- Closes a drone's battery case for good, so that no user reaches the cell.
- Datum: case nose y = 0, centre line x = 0, z = 0 at the case's rim, where the lid sits.
- Case: polypropylene, 37 wide outside and 35.2 inside, nose corners cut by 2. A curved end wall has its inner face at y 100.8.
- The drone leaves 1.0 above the rim.
- Cell: y 8.4 to 78.4, top at z −1.1. It needs that gap to swell. Two foam pads, 4 wide, 30 long and 1.5 thick, lie on it at x ±13.5, y 28.4 to 58.4; the lid must squeeze them, to hold the cell still.
- Plug: 12 wide, y 1 to 7, top at z −3.7. It is pushed at each insertion and must not lift. A notch 9 wide in the nose wall lies open above it.
- Latch: a springy tongue of the case, top at z −10.6 near y 94.5. It needs 0.9 of lift to release and must not be bent beyond 1.5.
- 100,000 a year.

The lid is polypropylene like the case, so that the two can be welded ultrasonically; screws would take room and invite opening. Flat on flat they would not weld reliably, so the underside has a pointed ridge that melts to make the joint. It is 0.4 mm high and 0.5 mm wide at its foot, and runs 0.45 mm in from the edge, on the middle of the case's wall, along the nose and both sides; at the notch it is broken for 11 mm. The program draws the lid as moulded, with the ridge whole. The gaps below are those of a lid pressed home on the rim. If all the melt stayed under it, spread over the 0.9 mm wall, the lid would sit 0.12 mm higher: it would still clear the drone's roof by 0.08 mm, and stop the latch at 1.42 mm.

It is a flat plate 0.8 mm thick, which leaves 0.2 mm under the drone's roof. Over the cell it stays bare: it squeezes the foam pads from 1.5 to 1.1 mm, and between them the cell keeps its 1.1 mm to swell. Everything else hangs from the plate where the case has room.

At the nose a cross rib reaches down to 0.1 mm above the plug. It holds the plug down when the pack is pushed home, and shuts the notch in the wall. Two ribs 1 mm deep beside it sit just inside the case walls and centre the lid for welding.

Near the tail a post reaches to z −9.3. The latch can rise 1.3 mm before it meets the post: enough to release, and short of the limit. A cross rib 2.5 mm deep stiffens the plate where the post pushes back. All ribs point one way, so the mould is a flat plate against a core.

CAD program (CadQuery, mm):

```python
"""Battery lid. It closes the case from the nose to the end wall.

The origin is the drone's: the case's nose lies at y = -32, and its rim at z = 21.3.
"""

import math
import cadquery as cq

PLATE = 0.9
WALL = 1.0
CELL_Y = -23.6
LID_T = 0.8
PACK_W, PACK_Y, PACK_Z, PACK_WALL = 37, -32, (9.3, 22.1), PLATE
PACK_SEAT = PACK_Z[1] - LID_T
PACK_NOSE = (2, 1.5)
RIDGE_W, RIDGE_H = 0.5, 0.4  # of the ridge that melts in welding: at its foot, and down to its point
LATCH_T = 1.4
LATCH_LIFT = 1.3
BARB_Y = (58, 62.5)
CONNECTOR = (12, 6, 6)
CONNECTOR_Z = 11.6
PLUG_Y = PACK_Y + PACK_WALL + 0.1


def tan(degrees):
    return math.tan(math.radians(degrees))


def rib(x, y, size_x, size_y, z1):
    """A rib that grows down from the plate and has its size at its free edge z1."""
    height = PACK_SEAT - z1
    growth = 2 * height * tan(0.6)
    return (
        cq.Workplane("XY", origin=(x, y, PACK_SEAT))
        .rect(size_x + growth, size_y + growth)
        .workplane(offset=-height)
        .rect(size_x, size_y)
        .loft(ruled=True)
    )


def weld_line(inset, end):
    """Half a line along the case's rim, so far in from its edge, from beside the plug's notch to the tail.

    Both of its ends are shortened by end.
    """
    x, y, corner = PACK_W / 2 - inset, PACK_Y + inset, inset * tan(22.5)
    return [
        (5.5 + end, y),
        (PACK_W / 2 - PACK_NOSE[0] - corner, y),
        (x, PACK_Y + PACK_NOSE[0] + corner),
        (x, 64.8 - end),
    ]


def ridge_plan(lean):
    """The outline of one weld ridge, moved in by lean from its foot."""
    outer = weld_line((PACK_WALL - RIDGE_W) / 2 + lean, lean)
    inner = weld_line((PACK_WALL + RIDGE_W) / 2 - lean, lean)
    return outer + inner[::-1]


rib_x, plug_top = PACK_W / 2 - PACK_WALL - 0.6, CONNECTOR_Z + CONNECTOR[2] + 0.1

# The plate, with its chamfered nose and round tail
lid = (
    cq.Workplane("XY", origin=(0, 0, PACK_SEAT))
    .moveTo(PACK_W / 2 - PACK_NOSE[0], PACK_Y)
    .lineTo(PACK_W / 2, PACK_Y + PACK_NOSE[0])
    .lineTo(PACK_W / 2, 65.3)
    .threePointArc((0, 68.7), (-PACK_W / 2, 65.3))
    .lineTo(-PACK_W / 2, PACK_Y + PACK_NOSE[0])
    .lineTo(-PACK_W / 2 + PACK_NOSE[0], PACK_Y)
    .close()
    .extrude(LID_T)
)

# it melts into the case's rim
ridge = (
    cq.Workplane("XY", origin=(0, 0, PACK_SEAT))
    .polyline(ridge_plan(0))
    .close()
    .workplane(offset=-RIDGE_H)
    .polyline(ridge_plan(RIDGE_H * tan(30)))
    .close()
    .loft(ruled=True)
)
lid = lid.union(ridge).union(ridge.mirror("YZ"))

rib_y0, rib_y1 = PACK_Y + 3, CELL_Y - 1
side_rib = rib(rib_x, (rib_y0 + rib_y1) / 2, 0.9, rib_y1 - rib_y0, PACK_SEAT - 1)
lid = lid.union(side_rib).union(side_rib.mirror("YZ"))

# it holds the plug down, and shuts the notch above it
lid = lid.union(rib(0, PLUG_Y + 0.6, 11, WALL, plug_top))

# the latch's stop
lid = lid.union(rib(0, BARB_Y[1], 2 * rib_x, 0.9, PACK_SEAT - 2.5))
lid = lid.union(rib(0, BARB_Y[1], 5, WALL, PACK_Z[0] + LATCH_T + LATCH_LIFT))

result = lid
```
